- Covers the fixing screw of a mower's height knob and shows the setting. The scale lies round the knob.
- Datum: the knob's axis, on top of its inner deck. The deck is 2.5 mm thick, with open room below it.
- Round the deck stands a rim of 26.6 mm inside radius, 4.5 mm high, with a 1.2 mm radius at its foot.
- Screw head on the axis: 8 mm across, 3.5 mm high.
- The deck has two slots on opposite sides, each from radius 21.6 to 24.2. One is 8.4 mm wide and the other 6.4.
- A notch in the rim, 5 mm wide and 0.7 mm deep, lies a quarter turn from the slots. It reaches down to 1.5 mm above the deck. Seen from above, the wide slot lies clockwise of it. The mark must point directly away from it.
- Must come off for service with a thin blade, and not otherwise.
- Full sun and rain; 30,000 a year.

The mark is only right if the cap goes on one way, so its two legs are 8 and 6 mm wide to suit the unequal slots. Each leg passes through the deck and hooks under it by about 0.5 mm. The legs are 1.3 mm thick and bend over 7.6 mm, down to the barb's crest, so snapping in or out strains them by about 1.7% (1.5 × 1.3 × 0.5 / 7.6²). That is acceptable for a clip that is rarely opened.

ASA keeps its colour and toughness in sunlight.

The edge has a radius of 26.5 mm, close inside the rim, so a fingernail can't lift it. A blade can, through a cut in the skirt that faces the notch. The notch ends 1.5 mm above the deck, where a plain side would give the blade nothing to get under. The cut is 3 mm wide and reaches 4.5 mm above the deck, level with the rim's top. Notch and gap together are 0.8 mm deep, so a blade 0.5 mm thick and up to 2.5 mm wide can lean out 51° from upright (cos 51° = 0.5 / 0.8) and lever the edge up. If the cut ended 1 mm lower, the blade could lean only 16°, and would jam the cap sideways.

Each barb's upper face slopes outward and down at 45°, from 0.1 mm above the deck's underside at the leg, so lifting the cap bends the legs inward. Flat faces would hold until the legs broke. Bending both legs by 0.5 mm takes 17.5 N (2000 × 14 × 1.3³ × 0.5 / (4 × 7.6³)). With a friction of 0.3 on the slope, a straight pull takes about 33 N (17.5 × 1.3 / 0.7), for which the smooth, rounded edge gives fingers no grip. At the edge, the blade needs to lift with only half of that.

The gate faces that same notch, where its stub has room. It sits on the 2 mm of side left beside the cut and is at most 1.5 mm wide, so its stub leaves 3 mm for the blade.

The top is a shallow dome 2 mm thick. It sheds water and clears the screw head by 3 mm. The pointer is a raised wedge, so it can be felt as well as seen. A slide forms each leg's barb.

The model, in build123d:

```python
"""Knob cap, drawn at its height on the mower: the top of the knob's deck is at z = 245.5. The notch is at +y."""

import math
from build123d import *

STEM_TOP = 243
KNOB_R = 30
KNOB_TOP = 254
CAP_LEG_X, CAP_LEGS = 24, [(1, 8), (-1, 6)]  # side and width: unequal, so that the pointer goes on one way only
UP = Vector(0, 0, 1)


def slope(degrees):
    return math.tan(math.radians(degrees))


def outline(corners, inset=0.0, z=0.0):
    """A counter-clockwise polygon (x, y, corner radius) at height z, drawn in by inset."""
    edges, ends, n = [], [], len(corners)
    for k, (x, y, *radius) in enumerate(corners):
        here = Vector(x, y, z)
        before, after = (here - Vector(*corners[k - 1][:2], z)).normalized(), (Vector(*corners[(k + 1) % n][:2], z) - here).normalized()
        left = UP.cross(before) + UP.cross(after)
        here += left * (inset / (1 + before.dot(after)))
        turn = math.atan2(before.cross(after).Z, before.dot(after))
        if radius and radius[0]:
            r = max(radius[0] - math.copysign(1, turn) * inset, 0.3)
            reach = r * math.tan(abs(turn) / 2)
            middle = here + (after - before).normalized() * (r / math.cos(turn / 2) - r)
            ends.append((here - before * reach, middle, here + after * reach))
        else:
            ends.append((here,))
    for k, corner in enumerate(ends):
        if len(corner) == 3:
            edges.append(Edge.make_three_point_arc(*corner))
        edges.append(Edge.make_line(corner[-1], ends[(k + 1) % n][0]))
    return Wire(edges)


def oblong(x0, x1, y0, y1, radius=0):
    return [(x0, y0, radius), (x1, y0, radius), (x1, y1, radius), (x0, y1, radius)]


def prism(corners, z0, z1, draft=0.0, inset=0.0):
    """The outline at z0, drawn to z1, where it is smaller by the draft."""
    if not draft:
        return Solid.extrude(Face(outline(corners, inset, z0)), (0, 0, z1 - z0))
    return Solid.make_loft([outline(corners, inset, z0), outline(corners, inset + abs(z1 - z0) * slope(draft), z1)], ruled=True)


def brick(x0, x1, y0, y1, z0, z1):
    return Solid.make_box(abs(x1 - x0), abs(y1 - y0), abs(z1 - z0), Plane((min(x0, x1), min(y0, y1), min(z0, z1))))


def facing_front(corners, y0, y1, draft=0.0, inset=0.0):
    """A front view (x, z, corner radius), drawn from y0 to y1."""
    return Plane.XZ * prism(corners, -y0, -y1, draft, inset)


r, deck, rim, x = KNOB_R - 3.55, STEM_TOP + 2.5, KNOB_TOP - 4, CAP_LEG_X
section = [(r - 1.9, deck, 0), (r - 1.05, deck, 0), (r + 0.01, deck + 1.3, 0), (r + 0.05, rim, 0), (r - 0.2, rim + 2.4, 2), (9, KNOB_TOP, 100), (0, KNOB_TOP, 0), (0, KNOB_TOP - 2, 0), (9, KNOB_TOP - 2, 98), (r - 2.1, rim + 0.5, 1)]
leg = [(x - 2, STEM_TOP - 2.4), (x - 0.3, STEM_TOP - 2.4), (x + 0.7, STEM_TOP - 0.8), (x + 0.7, STEM_TOP - 0.6), (x, STEM_TOP + 0.1),
       (x, rim), (x + 1, rim), (x + 1, rim + 1.4), (x - 2, rim + 1.4)]
with BuildPart() as part:
    add(Solid.revolve(Plane.XZ * Face(outline(section)), 360, Axis.Z))
    add(prism([(-3, -15), (0, -23), (3, -15)], KNOB_TOP - 2, KNOB_TOP, 5))  # pointer
    # a blade gets under the edge here, from the knob's notch; the gate is beside it, at x = -2 to -0.5
    add(brick(-0.5, 2.5, r - 3, KNOB_R, deck, rim), mode=Mode.SUBTRACT)
    # two legs snap through the knob's deck; their barbs slope on both faces, so that they also come out
    for side, wide in CAP_LEGS:
        add(brick(side * (x - 2), side * KNOB_R, -wide / 2 - 1, wide / 2 + 1, deck, rim), mode=Mode.SUBTRACT)
        add(Rot(0, 0, 90 - 90 * side) * (facing_front(leg, -wide, wide) & prism(oblong(x - 1.3, x + 2, -wide / 2, wide / 2), rim + 1.4, STEM_TOP - 3, 0.55)))

result = part.part
```
